Design the outer conductor at the type N plug end of a weatherproof coaxial surge protector. It carries a free-turning coupling nut. Distances run back from the plug's contact plane, in mm.

- MIL-STD-348 plug: outer contact 8 outside, 7 inside. The mating jack's rim comes to 9.1.
- Gasket 15 x 7.8 x 1.5 on the outer contact, to be squeezed by about a fifth by that rim.
- Split retaining ring, 0.8 thick, front face at 12.0. Inside diameter 15.2 free, 14.2 while the nut (bore 16.2) is pushed over it.
- PTFE insulator 10.08 x 14.5, entering from the rear, front end at 11.75.
- Brass body, 25 outside: mouth at 20, seat 16 for 4.5, then 14 to a floor at 26.5, where the electrical joint is made. The shell must be set at a chosen angle.
- Loads: 445 N pull and 2 N m through the ring and nut; 20,000 yearly.

The chosen angle rules out a screwed joint, so the tail is a press fit. I turn the shell from C360 brass bar and nickel plate it.

The tail is 16.05 and its last 2.2 mm 14.05, each 0.05 over the seat, with slim lead-ins 0.6 long. The larger step stops 0.2 short, so only the end face butts. The main land alone gives about 65 MPa over 170 mm²; at a friction of 0.15 that holds 1.7 kN and 13 N m.

The shoulder stands at 10.3. That leaves 1.2 for the 1.5 gasket, a squeeze of 20%.

The ring's groove is 14 in diameter and 1.0 wide. It swallows the ring when closed to 14.2 and leaves 2 mm of wall over the insulator's bore. That section is 75 mm², so 445 N makes only 6 MPa.

A 10 mm bore, 14.75 deep from the rear, steps to the 7 mm line bore and stops the insulator.

The part in build123d (millimetres):

```python
"""Plug shell."""

from build123d import *

LINE_BORE = 7
SLEEVE_D, SLEEVE_L, SLEEVE_SETBACK = 8, 10.3, 0.5  # the plug's outer contact
EDGE = 0.3
FINE_EDGE = 0.15
BODY_L = 26
BODY_Z = 20.5
JACK_SEAT = 7
SEAT_D = 16
SEAT_DEPTH = 6.5
PRESS = 0.05
SPIGOT_BORE, SPIGOT_L = 14, 2.2
TAIL_D, SPIGOT_D = SEAT_D + PRESS, SPIGOT_BORE + PRESS
LEAD_L, LEAD_R = 0.6, 0.2  # lead-in of the pressed tail
JACK_OUT = 23.5
COLLAR_FROM = 6.5
SHELL_BORE = 10
INSULATOR_L = 14.5
RING_Z = 12.5
SHELL_GROOVE_D = 14
GROOVE_W = 1
BODY_TOP = BODY_Z + BODY_L
TUBE_Z = (BODY_Z + SEAT_DEPTH + BODY_TOP - JACK_SEAT) / 2
TOP = BODY_TOP + JACK_OUT
JACK_L = JACK_OUT + JACK_SEAT
PLUG_L = BODY_Z + SEAT_DEPTH - SLEEVE_SETBACK
SHELL_DEPTH = TUBE_Z + COLLAR_FROM + INSULATOR_L - (TOP - JACK_L)  # of the insulator's seat, from the rear end
UP = (Align.CENTER, Align.CENTER, Align.MIN)


def rim(part, d, z):
    """The round edges of diameter d at height z."""
    return [e for e in part.edges().filter_by(GeomType.CIRCLE)
            if abs(2 * e.radius - d) < 1e-3 and (e.arc_center - Vector(0, 0, z)).length < 1e-3]


with BuildPart() as shell:
    for d, top in (TAIL_D, PLUG_L - SPIGOT_L), (SPIGOT_D, PLUG_L):
        with Locations((0, 0, SLEEVE_L)):
            Cylinder(d / 2, top - SLEEVE_L, align=UP)
        chamfer(rim(shell, d, top), LEAD_R, LEAD_L, reference=shell.faces().sort_by(Axis.Z)[-1])
    Cylinder(SLEEVE_D / 2, SLEEVE_L, align=UP)  # N plug outer contact
    with Locations((0, 0, PLUG_L)):
        CounterBoreHole(LINE_BORE / 2, SHELL_BORE / 2, SHELL_DEPTH)
    chamfer(rim(shell, TAIL_D, SLEEVE_L), EDGE)
    chamfer(rim(shell, SLEEVE_D, 0), FINE_EDGE)
    with BuildSketch(Plane.XY.offset(RING_Z - SLEEVE_SETBACK)):  # deep enough to swallow the ring
        Circle(TAIL_D)
        Circle(SHELL_GROOVE_D / 2, mode=Mode.SUBTRACT)
    extrude(amount=GROOVE_W, mode=Mode.SUBTRACT)

result = shell.part
```
